Design the seal between a flat 172 mm cover and the elbow hub of a painting robot's cast arm, to keep overspray out of a dry space that holds screws and cables. The hub offers a machined land 176 mm across round a cast opening of 136 mm, and six M5 screws on a 154 mm circle, the first at 30° from the arm's length, clamp the cover. The joint is opened only for service, sees no pressure, and 200 seals a year are needed.

With no pressure behind it, a flat ring clamped by the cover is enough; a groove with an O-ring would only add machining to the hub. It is cut from 1 mm NBR sheet, which is soft enough to follow a milled land and a laser-cut cover.

The outside is 172 mm, flush with the cover, so no rubber sticks out to collect paint. The inside is 140 mm. That keeps the ring 2 mm back from the rough edge of the cast opening and leaves a band 16 mm wide.

Six 5.5 mm holes let the screws through, and the screws hold the ring in place. The narrowest rubber beside a hole is 4.25 mm, on the inner side.

The part in build123d (millimetres):

```python
"""Elbow gasket."""

import math
from collections import namedtuple
from build123d import *

CLEAR = {3: 3.4, 4: 4.5, 5: 5.5, 6: 6.6, 8: 9, 10: 11, 12: 13.5, 16: 18}  # ISO 273, medium
GASKET = 1


def polar(radius, angle):
    return radius * math.cos(math.radians(angle)), radius * math.sin(math.radians(angle))


def spaced(count, first=0):
    return [first + 360 * k / count for k in range(count)]


ARM_L = 780
Reducer = namedtuple("Reducer", "od flange circle screw spigot spigot_h body body_h carrier out out_circle out_screw bore ring")  # z from the case's seat toward the output
ELBOW_REDUCER = Reducer(190, 22, 175, 8, 150, 18, 158, 36, 124, 44, 90, 10, 22, 66)
Hub = namedtuple("Hub", "x r opening cover relief reducer")  # relief: the hollow behind the carrier that takes its grease
ELBOW_HUB = Hub(ARM_L, 106, 136, 172, 58, ELBOW_REDUCER)
COVER_ANGLES = spaced(6, 30)
COVER_BRIM = 9


def pierce(points, d):
    """Through holes along z in a flat piece."""
    add([Pos(p[0], p[1], -1) * Solid.make_cylinder(d / 2, 30) for p in map(tuple, points)], mode=Mode.SUBTRACT)


hub = ELBOW_HUB
thickness = GASKET
opening = ELBOW_HUB.opening + 4

with BuildPart() as disc:
    Cylinder(hub.cover / 2, thickness, align=(Align.CENTER, Align.CENTER, Align.MIN))
    if opening:
        pierce([(0, 0)], opening)
    pierce([polar(hub.cover / 2 - COVER_BRIM, a) for a in COVER_ANGLES], CLEAR[5])

result = disc.part
```
